Lower plate of a four-rotor camera drone. It fences the blade tips and closes the electronics bay. Positions in mm from the craft's centre, x sideways, y to the nose.
- 127 mm propellers with three blades, at (±96, ±67.5), blow down through it; they must not be able to pass it. Their hubs are 7 long, on shafts that end 4.5 above it.
- M3 posts with a foot below: (±163, ±67.5), (±96, ±134.5).
- M3 posts, flush below: (±144.1, ±115.6), (±97, 0), (0, ±84), and four board spacers on a central 30.5 square.
- Wall tabs, 5.5 long, 2.9 high: 2 thick at x ±26.5, y 0, ±46.6, ±93.2; 1.5 thick at x ±10.25, y 92.5, 104.
- Accessory holes: M3 on a central 20 square; M2 on 20 and 25.5 squares at y ±46.6.
- Air must reach the boards.
- Landing: 68 N on each of two feet.
- Fits a 380 x 320 case.
- 500 a year; the shop cannot cut carbon.

The plate is flat, so it is routed from sheet. Without carbon, phenolic laminate is the light and cheap choice.

The rotor openings are 126 mm across, so a 127 mm propeller cannot pass while it lies level. Tilted, a loose one could slip through an open circle, as its three tips are only 110 mm apart. So a bar 6 mm wide runs sideways across the centre of each opening. The shaft ends 4.5 mm above the bar and the hub is 7 mm long, so a loose propeller comes to rest on the bar with 2.5 mm of the shaft still in its hub, and stays there. The price is that this plate must come off before a propeller can be changed. The bands round the openings are mostly 5.5 to 7.5 mm wide, and 8.5 mm on the outer corners, where knocks land. Round bosses give each rim post its full seat. The feet sit straight under posts, so a landing goes into the posts and hardly bends the plate.

Thickness is 3 mm. That hides the 2.9 mm tabs and takes an M3 countersink about 1.8 mm deep with 1.2 mm of straight hole left. The tab slots have 0.15 mm of play a side and cross reliefs at their ends, because a round cutter leaves no square corner for the tab.

The middle is a honeycomb of long cells. It lets air reach the boards and saves mass, while its ribs still carry the board and accessory holes.

The part in CadQuery (millimetres):

```python
"""Guard plate, drawn upside down: +z points to the ground, so the countersinks open on the top face here."""

from math import cos, radians, sin
import cadquery as cq

M2_CLEAR = 2.2
M3_CLEAR = 3.2
M3_SINK = 6.8  # countersink for ISO 10642 M3
MOTOR_X, MOTOR_Y = 96, 67.5
GUARD_T = 3
OPENING_R, RING_R, RIM_R = 63, 69.5, 71.5
HALF_LENGTH, NOSE_BLEND, SIDE_BLEND = 110, 50, 85
POST_R, CORNER_POST_R, WAIST_X, CORE_POST_Y = 67, 68, 97, 84
BOSS_R, CORNER_BOSS_R, BOSS_BLEND = 5.5, 6, 5
BAR_W = 6  # the bar across each opening, which keeps a loose propeller on its shaft
SIDE_BAND = 5.5
SIDE_RING_R = 70.5
SIDE_CORNER_R = 3
DECK_HALF, INNER_RING_R, INNER_CORNER_R = 33, 68.5, 7.5
LOBE_AT, LOBE_R = (39, -28), 10  # closes the tail end of the guard plate's inner windows
ROW, CELL_R = 23.3, 1.5
HEX_W, HEX_TIP, HEX_SHOULDER, HEX_X, TAIL_HEX_X = 5.6, 11.6, 5, 6.8, 14.2
SIDE_CELL = [(8, 0), (16, -10), (19.8, -6.5), (19.8, 6.5), (16, 10)]
SHORT_CELL = [(15.3, -0.5), (21.5, -5), (21.5, 13), (15.3, 6.5)]
HALF_CELL = [(15.3, -6), (21.5, -12.5), (21.5, 12.5), (15.3, 6)]
ARCH_CELL = [(-HEX_W, -3.2), (HEX_W, -3.2), (HEX_W, 4.5), (0, 11), (-HEX_W, 4.5)]
NOSE_CELL = [(12.8, -13.5), (18.7, -8.3), (12.8, -3)]
STACK, VIDEO_PATTERN, SMALL_PATTERN = 30.5, 25.5, 20  # the three standard stack patterns
WALL_X = 26.5
WALL_T = 2
WALL_TABS = [k * 2 * ROW for k in range(-2, 3)]
TAB_L = 5.5
TAB_PLAY = 0.15
SLOT_RELIEF = 0.85
CHEEK_T = 1.5
CHEEK_TABS = (92.5, 104)
CAMERA_W = 19
SIDES = (-1, 1)
MOTOR = (MOTOR_X, MOTOR_Y)


def polar(r, angle, centre=(0, 0)):
    return centre[0] + r * cos(radians(angle)), centre[1] + r * sin(radians(angle))


def four_places(*points):
    return [(sx * x, sy * y) for x, y in points for sx in SIDES for sy in SIDES]


def square(side, y=0):
    return [(u, y + v) for u, v in four_places((side / 2, side / 2))]


def two_ways(body):
    return body.mirror("YZ", union=True)


def four_ways(body):
    return two_ways(body).mirror("XZ", union=True)


def round_corners(sketch, radius, where=lambda v: True):
    """Fillet the vertices at which the outline of a sketch has a kink."""
    sketch.reset().clean()
    ends = [(e.positionAt(u), e.tangentAt(u)) for e in sketch.edges().vals() for u in (0, 1)]

    def is_corner(v):
        ways = [way for at, way in ends if (at - v.Center()).Length < 1e-4]
        return where(v) and ways[0].cross(ways[-1]).Length > 0.02

    return sketch.reset().vertices().filter(is_corner).fillet(radius).reset()


def slab(sketch):
    return cq.Workplane("XY").placeSketch(sketch).extrude(GUARD_T)


def rounded_polygon(points, radius):
    return cq.Workplane("XY").polyline(points).close().extrude(GUARD_T).edges("|Z").fillet(radius)


MOTORS = four_places(MOTOR)
FOOT_POSTS = four_places(polar(POST_R, 0, MOTOR), polar(POST_R, 90, MOTOR))
CORNER_POSTS = four_places(polar(CORNER_POST_R, 45, MOTOR))
WAIST_POSTS = [(s * WAIST_X, 0) for s in SIDES]
FLUSH_POSTS = CORNER_POSTS + WAIST_POSTS + [(0, s * CORE_POST_Y) for s in SIDES]
ROW_HOLES = [p for s in SIDES for side in (VIDEO_PATTERN, SMALL_PATTERN) for p in square(side, s * 2 * ROW)]
CHEEK_X = (CAMERA_W + CHEEK_T) / 2
WALL_SLOTS = [(s * WALL_X, y) for s in SIDES for y in WALL_TABS]
CHEEK_SLOTS = [(s * CHEEK_X, y) for s in SIDES for y in CHEEK_TABS]
HEXAGONS = (
    [(0, k * ROW) for k in (-2, 0, 2)]
    + four_places((HEX_X, ROW), (HEX_X, 3 * ROW))
    + [(s * TAIL_HEX_X, 1 - 4 * ROW) for s in SIDES]
)


def bosses(sketch, mode):
    """Add the post bosses to a sketch (mode "a") or take them from it (mode "s")."""
    sketch.reset().push(FOOT_POSTS + WAIST_POSTS).circle(BOSS_R, mode=mode)
    return sketch.reset().push(CORNER_POSTS).circle(CORNER_BOSS_R, mode=mode).reset()


def rings():
    """Four rings and the deck between them, blended into one outline."""
    body = cq.Sketch().push(MOTORS).circle(RING_R).reset().rect(2 * MOTOR_X, 2 * HALF_LENGTH)
    body = round_corners(body, NOSE_BLEND, lambda v: abs(v.Y) > MOTOR_Y)
    return round_corners(body, SIDE_BLEND)


def guard_outline():
    body = rings()
    # the outer quarter of each ring has a wider rim
    for centre, start in zip(MOTORS, (180, 90, 270, 0)):
        rim = (
            cq.Workplane("XY")
            .moveTo(*centre)
            .lineTo(*polar(RIM_R, start, centre))
            .threePointArc(polar(RIM_R, start + 45, centre), polar(RIM_R, start + 90, centre))
            .close()
        )
        body = body.face(rim.val())
    return round_corners(bosses(body, "a"), BOSS_BLEND)


def guard_opening():
    opening = bosses(cq.Sketch().push([MOTOR]).circle(OPENING_R), "s")
    opening = round_corners(opening, BOSS_BLEND)
    opening = opening.push([MOTOR]).rect(2 * RING_R, BAR_W, mode="s")
    return round_corners(opening, CELL_R)


def side_window():
    blend_x = MOTOR_X + ((RING_R + SIDE_BLEND) ** 2 - MOTOR_Y ** 2) ** 0.5
    window = (
        cq.Sketch()
        .push([(MOTOR_X + OPENING_R / 2, 0)])
        .rect(OPENING_R, MOTOR_Y)
        .reset()
        .push([MOTOR, (MOTOR_X, -MOTOR_Y)])
        .circle(SIDE_RING_R, mode="s")
        .reset()
        .push([(blend_x, 0)])
        .circle(SIDE_BLEND + SIDE_BAND, mode="s")
    )
    return round_corners(window, SIDE_CORNER_R)


def inner_window():
    window = (
        cq.Sketch()
        .push([((DECK_HALF + MOTOR_X) / 2, 0)])
        .rect(MOTOR_X - DECK_HALF, 2 * MOTOR_Y)
        .reset()
        .push([MOTOR, (MOTOR_X, -MOTOR_Y)])
        .circle(INNER_RING_R, mode="s")
        .reset()
        .push([LOBE_AT])
        .circle(LOBE_R, mode="s")
        .reset()
        .push([(MOTOR_X / 2, LOBE_AT[1] - MOTOR_Y / 2)])
        .rect(MOTOR_X, MOTOR_Y, mode="s")
    )
    window = round_corners(window, CELL_R, lambda v: v.Y < -1)
    window = round_corners(window, INNER_CORNER_R, lambda v: abs(v.Y) > 1)
    return round_corners(window, SIDE_CORNER_R)


def long_hexagon(half_width, shoulder, tip):
    return rounded_polygon([(0, -tip), (half_width, -shoulder), (half_width, shoulder), (0, tip), (-half_width, shoulder), (-half_width, -shoulder)], CELL_R)


def tab_slot(thickness):
    """A slot for a tab, with a cross relief at each end for the tab's square corners."""
    width, length = thickness + 2 * TAB_PLAY, TAB_L + 2 * TAB_PLAY
    return (
        cq.Workplane("XY")
        .rect(width, length)
        .extrude(GUARD_T)
        .pushPoints([(0, s * (length / 2 - SLOT_RELIEF)) for s in SIDES])
        .slot2D(width + 2 * SLOT_RELIEF, 2 * SLOT_RELIEF)
        .extrude(GUARD_T)
    )


def cut_at(body, tool, points):
    return body.pushPoints(points).eachpoint(lambda loc: tool.val().moved(loc), combine="cut")


plate = (
    slab(guard_outline())
    .cut(four_ways(slab(guard_opening())))
    .cut(two_ways(slab(side_window())))
    .cut(two_ways(slab(inner_window())))
)

# honeycomb
plate = cut_at(plate, long_hexagon(HEX_W, HEX_SHOULDER, HEX_TIP), HEXAGONS)
for outline, row in ((SIDE_CELL, 0), (SIDE_CELL, 2), (SHORT_CELL, 1), (HALF_CELL, 3), (ARCH_CELL, 4)):
    plate = plate.cut(four_ways(rounded_polygon(outline, CELL_R).translate((0, row * ROW, 0))))
plate = plate.cut(two_ways(rounded_polygon(NOSE_CELL, CELL_R).translate((0, 4 * ROW, 0))))

# tab slots
plate = cut_at(plate, tab_slot(WALL_T), WALL_SLOTS)
plate = cut_at(plate, tab_slot(CHEEK_T), CHEEK_SLOTS)

result = (
    plate.copyWorkplane(cq.Workplane("XY", origin=(0, 0, GUARD_T)))
    .pushPoints(FOOT_POSTS + square(SMALL_PATTERN))
    .hole(M3_CLEAR)
    .pushPoints(ROW_HOLES)
    .hole(M2_CLEAR)
    .pushPoints(FLUSH_POSTS + square(STACK))
    .cskHole(M3_CLEAR, M3_SINK, 90)
)
```
